This see-through lid closes a shipper box over one silicon wafer, 150×0.675 mm with a 57.5 mm flat any way round, and keeps it seated upside down, touching only its outer 3 mm. From the bench (z 0) and the wafer's centre, the wafer's top lies at z 8.875 and the base's octagonal rim, 160 mm across flats, at z 10.15, with a lip 155.4 across, 1.3 high, four plugs 4.2×2.1 mm at y ±69.8, and a tweezer slot at +x, 20 mm wide at z 6, to shut, whose outer end has a rebate 1.1 mm wider on each side and 1.1 mm deeper; two 2.8 mm pins lie at y 84.5, z 10.15, x ±11.3 to ±22.5, and an 8 mm catch's edge at y −82.1, z 2.8. It opens by thumb; a 15 N stack stands on it by ribs, which at 58.5 mm radius lie 3.2 mm above the tip of its foot, centred by this 47 mm radius foot and 2.5 mm keys at 90°, 225° and 315°, at −20 to 60 °C; 50,000 a year.

Moulding errors would make a rigid stop either loose or hard on the wafer, so four leaves press its edge instead. Each is 3 mm wide, 1.3 mm thick at the root, and is lifted 0.6 mm; together they give about 1.6 N against a weight of 0.27 N. Their tips are spaced so that the flat frees one at most.

The lid is injection moulded in clear PC. The leaves run parallel to the hinge axis, so two slides form both the room above them and the 3 mm clip bores. The clips' 2.4 mm mouths face backward when shut, which keeps the lid on its pins.

The hook reaches 1 mm under the catch. It hangs from a 1.5 mm tab that bends with it and spares its short arm; a window above lets steel form the holding face.

The stack stands on a ring of 58.5 mm radius, nearer the skirt than the centre. An inner ring of 45 mm centres the foot, and paired ribs leave 4 mm gaps for the keys.

CAD program (CadQuery, mm):

```python
"""Lid."""

import cadquery as cq
from math import cos, degrees, hypot, radians, sin, tan

length, width, height = 175, 160, 20.3
flat, reach, seam = width / 2, length / 2, height / 2
corner_r, corner_angle = 20, 22.5
wall, rib, sunk = 2, 1.5, 0.5  # sunk is how far a rib's root lies inside its wall
wall_draft, rib_draft, slide_draft, shut_off, blend = 1.5, 1, 0.5, 3, 0.5
spoke_w, spoke_h, crown_r = 2.8, 0.5, 0.7
back, left, right = 90, 225, 315  # angles of the three stacking keys
wafer_r, wafer_t, wafer_z = 75, 0.675, 8.2
seat_r = 72.5
play = 0.3
slot_w = 20
sill_z = 6
rebate = 1.1
flank, step_gap = 15, 0.1  # where the seam steps up or down
post_x, tip_x, finger_y, finger_z = 11.5, 28, 69.8, 9.9  # the tips are so far apart that the wafer's flat frees one at most
finger_w, finger_root_t, finger_tip_t, tip_l, preload = 3, 1.3, 1, 1.6, 0.6
channel_w, channel_h, channel_l, land_x = 4.8, 2.2, 80, 34  # the slides notch the skirt, and plugs on the base fill it
pad_span, pad_slope, pad_arc, pad_angle, pad_gap = (74.2, 76), 10, 5, 32, 0.4  # the pads catch the wafer only in a fall
top_z, top_slope, lid_edge_r = 15.2, 3, 2.5
ring_r, inner_r, inner_h, pair_gap = 58.5, 45, 2.7, 4
pairs = {back: (44, 63), 210: (44, 63), left: (55.5, 67.5), right: (44, 67.5)}  # angle: inner and outer radius
lid_spokes, spoke_end = (0, 180, 270, *(corner_angle + 45 * k for k in range(8))), 77
ridge_r, ridge_bend_r, ridge_w, ridge_h = 80, 18, 2.5, 0.8
boss_w = 3
bosses = [*((angle, 72.5, 5.5, 0) for angle in (45, 135, 225, 315)),
          (193, 52, 10, 0), (193, 70.5, 5.5, 0), (73, 62.5, 8, 90)]  # angle, radius, length, turn
gate_d, gate_deep = 3, 0.9  # as wide as the sprue's foot
knuckle_l = 6
knuckle_h = 5
hinge_y = reach - knuckle_l / 2
clip_span = (11.5, 19.5)
clip_l = 6.7
bore_d, pin_d, mouth, relief, clip_back, heel_r = 3, 2.8, 2.4, 1.4, 1.8, 2.4
bore_z = seam + (bore_d - pin_d) / 2  # the bore bears under the pin when the rims meet
latch_w, latch_t, latch_r, window_w = 16.5, 1.5, 3, 8.5
brace_w, brace_t, brace_h = 25, 0.5, 2.5
hook_w, hook_t, hook_y, hook_end_z = 6.5, 1.3, -83, 0.4  # its root blends out short of the window's corners
catch_y = -82.1
catch_z = 2.8
nose_h = 0.6
bite = 1
catch_slope = 35  # the latch shuts with 5 to 10 N on the rim
hold_slope = 20  # wedges the rims together, but lets go when the tab is lifted
tooth_y, tooth_z = catch_y + bite, catch_z - bite * tan(radians(hold_slope))


def rise(run, angle):
    return run * tan(radians(angle))


def top_at(r):
    """Height of the lid's top."""
    return top_z - rise(max(r - ring_r, 0), top_slope)


def over_wafer(r, gap):
    """A point of the cone that passes the wafer's upper edge at that gap."""
    return r, wafer_z + wafer_t + gap + rise(wafer_r - r, pad_slope)


def slot(wider, deeper):
    """Section of the tweezer slot, or of what lies round it."""
    side = [(slot_w / 2 + wider + rise(z - sill_z, flank), z) for z in (sill_z - deeper, seam)]
    return *side, *((-y, z) for y, z in reversed(side))


def around(body, angle):
    """Turn a body about the lid's axis."""
    return body.rotate((0, 0, 0), (0, 0, 1), angle)


def drafted(body, plane, wide, start, angle):
    """Trim a body to a width that is true at the start and narrows along the plane's y."""
    sides = [(side * (wide / 2 - rise(at - start, angle)), at)
             for side, at in ((-1, 0), (1, 0), (1, 2 * height), (-1, 2 * height))]
    return body.intersect(cq.Workplane(plane).polyline(sides).close().extrude(length, both=True))


def flared(start, amount, near, far):
    """A body that widens from one section to the other."""
    return start.polyline(near).close().workplane(offset=amount).polyline(far).close().loft(ruled=True)


def octagon(to_flat):
    corner = to_flat / cos(radians(corner_angle))
    angles = [radians(corner_angle + 45 * k) for k in range(8)]
    points = [(corner * cos(a), corner * sin(a)) for a in angles]
    return cq.Sketch().polygon([*points, points[0]]).vertices().fillet(corner_r - flat + to_flat)


def dish(to_flat, rim_z, panel_r, panel_z, slope, edge_r=blend):
    """A drafted octagon, closed by a cone round a flat panel."""
    over = (
        cq.Workplane("XZ")
        .polyline([(panel_r, panel_z), (reach, panel_z), (reach, panel_z + rise(reach - panel_r, slope))])
        .close()
        .revolve(360, (0, 0, 0), (0, 1, 0))
    )
    body = (
        cq.Workplane(origin=(0, 0, rim_z))
        .placeSketch(octagon(to_flat))
        .extrude(panel_z - rim_z, taper=wall_draft)
        .cut(over)
    )
    cone = max(body.faces("%CONE").vals(), key=lambda face: face.Area())
    return body.newObject(cone.outerWire().Edges()).fillet(edge_r)


def ring(r, root_z, tip_z, start=0, arc=360):
    root = rib / 2 + rise(abs(tip_z - root_z), rib_draft)
    section = (
        cq.Sketch()
        .polygon([(r - root, root_z), (r + root, root_z), (r + rib / 2, tip_z), (r - rib / 2, tip_z), (r - root, root_z)])
        .vertices(">Y")
        .fillet(blend)
    )
    return around(cq.Workplane("XZ").placeSketch(section).revolve(arc, (0, 0, 0), (0, 1, 0)), start)


def foot_of(body):
    """A filter for the edges where a body stands on the lid's top."""

    def at_foot(edge):
        middle = edge.positionAt(0.5)
        on_top = abs(middle.z - top_at(hypot(middle.x, middle.y))) < 0.01
        return on_top and body.val().distance(cq.Vertex.makeVertex(*middle.toTuple())) < 0.01

    return at_foot


def spoke(start_r, end_r, z, slope):
    """A low radial rib on a cone."""
    middle = ((start_r + end_r) / 2, 0, z + rise((end_r - start_r) / 2, slope))
    return (
        cq.Workplane(origin=(0, 0, -sunk))
        .rect(end_r - start_r, spoke_w)
        .extrude(sunk + spoke_h, taper=10)
        .rotate((0, 0, 0), (0, 1, 0), -slope)
        .translate(middle)
    )


def sector(arc, *section):
    """A pad that follows the wafer's edge."""
    return around(cq.Workplane("XZ").polyline(section).close().revolve(arc, (0, 0, 0), (0, 1, 0)), -arc / 2)


def oval(long, wide, tall):
    return cq.Workplane().slot2D(long, wide).extrude(tall, taper=rib_draft).edges(">Z").fillet(crown_r)


def gusset(start_r, end_r):
    """A rib that slopes down from the outer ring on both sides."""
    root_z = top_at(end_r) - 0.1
    body = (
        cq.Workplane("XZ")
        .polyline([(start_r, root_z), (end_r, root_z), (ring_r + 1, height), (ring_r - 1, height)])
        .close()
        .extrude(rib, both=True)
    )
    return drafted(body, "YZ", rib, height, rib_draft)


def ridge():
    """A curved grip ridge that follows a corner."""
    outer, inner = ridge_bend_r + ridge_w / 2, ridge_bend_r - ridge_w / 2

    def at(r, angle):
        return ridge_r - ridge_bend_r + r * cos(radians(angle)), r * sin(radians(angle))

    return (
        cq.Workplane(origin=(0, 0, top_at(ridge_r) - sunk))
        .moveTo(*at(outer, -corner_angle))
        .threePointArc(at(outer, 0), at(outer, corner_angle))
        .tangentArcPoint(at(inner, corner_angle), relative=False)
        .threePointArc(at(inner, 0), at(inner, -corner_angle))
        .tangentArcPoint(at(outer, -corner_angle), relative=False)
        .close()
        .extrude(sunk + ridge_h, taper=rib_draft)
        .edges(">Z")
        .fillet(crown_r)
    )


def channels():
    """The four ways by which the slides reach over the fingers."""

    def section(wider):
        half = channel_w / 2 + wider / cos(radians(flank))
        tall = channel_h + wider
        return [(finger_y + side * (half - rise(z, flank)), seam + z)
                for side, z in ((-1, 0), (1, 0), (1, tall), (-1, tall))]

    start = cq.Workplane("YZ", origin=(post_x, 0, 0))
    body = flared(start, channel_l, section(0), section(rise(channel_l, slide_draft)))
    return body.mirror("XZ", union=True).mirror("YZ", union=True)


def fingers():
    """Four tapered leaves on posts, near the latch and the hinge, where their push bows the lid least."""
    root_z = top_at(finger_y) - wall + sunk
    back_x, land_z = post_x - rib, seam + channel_h
    leaf = (
        cq.Workplane("XZ")
        .polyline([(back_x, root_z), (back_x, finger_z), (tip_x - tip_l, finger_z), (tip_x - tip_l, sill_z), (tip_x, sill_z),
                   (tip_x, finger_z + finger_tip_t), (post_x, finger_z + finger_root_t), (post_x, root_z)])
        .close()
        .extrude(finger_w, both=True)
        .edges("|Y")
        .edges(cq.selectors.BoxSelector((0, -1, wafer_z), (flat, 1, land_z)))
        .fillet(blend)
    )
    leaf = drafted(leaf, "YX", finger_w, post_x, slide_draft).translate((0, -finger_y, 0))
    # The rounded tip slopes, and so touches only the wafer's edge
    under = (
        cq.Workplane("XZ")
        .polyline([over_wafer(seat_r, -preload), (seat_r, 0), (flat, 0), over_wafer(flat, -preload)])
        .close()
        .revolve(360, (0, 0, 0), (0, 1, 0))
    )
    leaf = leaf.cut(under).faces("<Z").edges("<X or >X").fillet(blend)
    # The roof over the leaf is drafted along it
    roof = (
        cq.Workplane("XZ", origin=(0, -finger_y, 0))
        .polyline([(back_x, root_z), *((x, land_z + rise(x - post_x, slide_draft)) for x in (back_x, land_x)), (land_x, root_z)])
        .close()
        .extrude(channel_w / 2, both=True)
    )
    return leaf.union(roof).mirror("XZ", union=True).mirror("YZ", union=True)


def keyhole():
    """The room in a clip: the bore, a flared mouth toward the back, and a relief that lets the jaws spring but is too narrow for the pin."""
    deep = clip_span[1] - clip_span[0]
    wider = rise(deep, slide_draft)
    relief_l = 2 * (hinge_y - flat - play - clip_back)

    def inner_face():
        return cq.Workplane("YZ", origin=(clip_span[0], hinge_y, bore_z))

    def mouth_section(more):
        side = [(0, mouth / 2 + more), (bore_d / 2, mouth / 2 + more), (bore_d + 0.5, bore_d / 2 + more)]
        return [*((y, -z) for y, z in side), *reversed(side)]

    bore = inner_face().circle(bore_d / 2).workplane(offset=deep).circle(bore_d / 2 + wider).loft(ruled=True)
    spring = (
        inner_face()
        .slot2D(relief_l, relief)
        .workplane(offset=deep)
        .slot2D(relief_l + 2 * wider, relief + 2 * wider)
        .loft(ruled=True)
    )
    return bore.union(spring).union(flared(inner_face(), deep, mouth_section(0), mouth_section(wider)))


def clip():
    """The lid's half of one hinge. Its mouth points down when the lid stands upright, so the shut lid can't lift off."""
    front_y, low_z, high_z = flat + play, bore_z - knuckle_h / 2, bore_z + knuckle_h / 2
    return (
        cq.Workplane("YZ", origin=(clip_span[0], 0, 0))
        .polyline([(front_y - wall, bore_z), (front_y, bore_z), (front_y, low_z),
                   (front_y + clip_l, low_z), (front_y + clip_l, high_z), (front_y - wall, high_z)])
        .close()
        .extrude(clip_span[1] - clip_span[0])
        .edges("|X and >Y")
        .fillet(blend)
        .edges("|X")
        .edges(cq.selectors.NearestToPointSelector((0, flat, 0)))
        .fillet(heel_r)
        .cut(keyhole())
    )


def hanger(wide, *section):
    """Hook or tongue: a section that hangs from the seam and narrows at the shut-off angle."""
    body = cq.Workplane("YZ").polyline(section).close().extrude(wide, both=True)
    return drafted(body, "XZ", wide, seam, -shut_off)


lid = dish(flat, seam, ring_r, top_z, -top_slope, lid_edge_r)
lid = lid.cut(dish(flat - wall, seam, ring_r, top_z - wall, -top_slope))
# Spring fingers, eight pads, and the tongue that shuts the tweezer slot
lid = lid.cut(channels()).union(fingers())
root_z = top_at(wafer_r) - wall + sunk
pad = sector(pad_arc, (pad_span[1] + 0.1, root_z), (pad_span[0] - 0.1, root_z), *(over_wafer(r, pad_gap) for r in pad_span))
for quarter in (0, 90, 180, 270):
    for angle in (pad_angle, -pad_angle):
        lid = lid.union(around(pad, quarter + angle))
tongue = hanger(wall, *slot(rebate - play, rebate - step_gap)).edges("|Y and <Z").fillet(blend)
lid = lid.union(tongue.translate((flat - wall / 2, 0, 0)))
# The case above stands on the outer ring, with its foot round the inner ring and its keys between the gussets
for r, tip_z, start, end in ((ring_r, height, left, right), (ring_r, height, right, left + 360), (inner_r, top_z + inner_h, right, right + 360)):
    beside = degrees((pair_gap + rib) / 2 / r)
    wall_ring = ring(r, top_z - sunk, tip_z, start + beside, end - start - 2 * beside)
    lid = lid.union(wall_ring).edges().filter(foot_of(wall_ring)).fillet(blend)
for angle, span in pairs.items():
    for side in (-1, 1):
        lid = lid.union(around(gusset(*span).translate((0, side * (pair_gap + rib) / 2, 0)), angle))
# Radial ribs, corner ridges, oval bosses and gate mark
for angle in lid_spokes:
    lid = lid.union(around(spoke(ring_r, spoke_end, top_z, -top_slope), angle))
for k in range(4):
    lid = lid.union(around(ridge(), 180 + corner_angle + 45 * k))
for angle, r, long, turn in bosses:
    boss = around(oval(long, boss_w, sunk + ridge_h), turn).translate((r, 0, top_at(r) - sunk))
    lid = lid.union(around(boss, angle))
gate = (
    cq.Workplane("XZ")
    .polyline([(0, top_z - gate_deep), (gate_d / 2, top_z), (0, top_z)])
    .close()
    .revolve(360, (0, 0, 0), (0, 1, 0))
)
lid = lid.cut(gate)
# Latch tab on a brace
brace = cq.Workplane(origin=(0, -flat, seam)).box(brace_w, 2 * brace_t, brace_h, centered=(True, True, False))
tab = (
    cq.Workplane(origin=(0, -(flat + reach) / 2, seam))
    .placeSketch(cq.Sketch().rect(latch_w, reach - flat).vertices("<Y").fillet(latch_r))
    .extrude(latch_t, taper=rib_draft)
)
# Hook: a tapered spring arm and a tooth with a lead-in, both rounded at the root
nose_z, throat = tooth_z - nose_h, (hook_y + 0.1, tooth_z + rise(tooth_y - hook_y - 0.1, hold_slope))
hook = hanger(hook_w, (hook_y, seam), (hook_y - hook_t, seam), (hook_y - hook_t + 0.2, hook_end_z),
              (tooth_y - rise(nose_z - hook_end_z, catch_slope), hook_end_z), (tooth_y, nose_z), (tooth_y, tooth_z), throat)
latch = brace.union(tab).union(hook)
roots = (0, *throat), (0, hook_y - hook_t, seam), *((side * hook_w / 2, hook_y - hook_t / 2, seam) for side in (-1, 1))
latch = latch.newObject([latch.edges(cq.selectors.NearestToPointSelector(root)).val() for root in roots]).fillet(blend)
# Window over the tooth; its corners are round, as the tab bends there
window_l = -flat - brace_t - hook_y
low, high = (
    cq.Sketch().rect(window_w + 2 * wider, window_l + 2 * wider).vertices().fillet(blend + wider)
    for wider in (0, rise(brace_h, rib_draft))
)
window = (
    cq.Workplane(origin=(0, hook_y + window_l / 2, seam))
    .placeSketch(low, high.moved(cq.Location(cq.Vector(0, 0, brace_h))))
    .loft(ruled=True)
)
lid = lid.union(latch.cut(window))
lid = lid.union(clip()).union(clip().mirror("YZ"))

result = lid
```
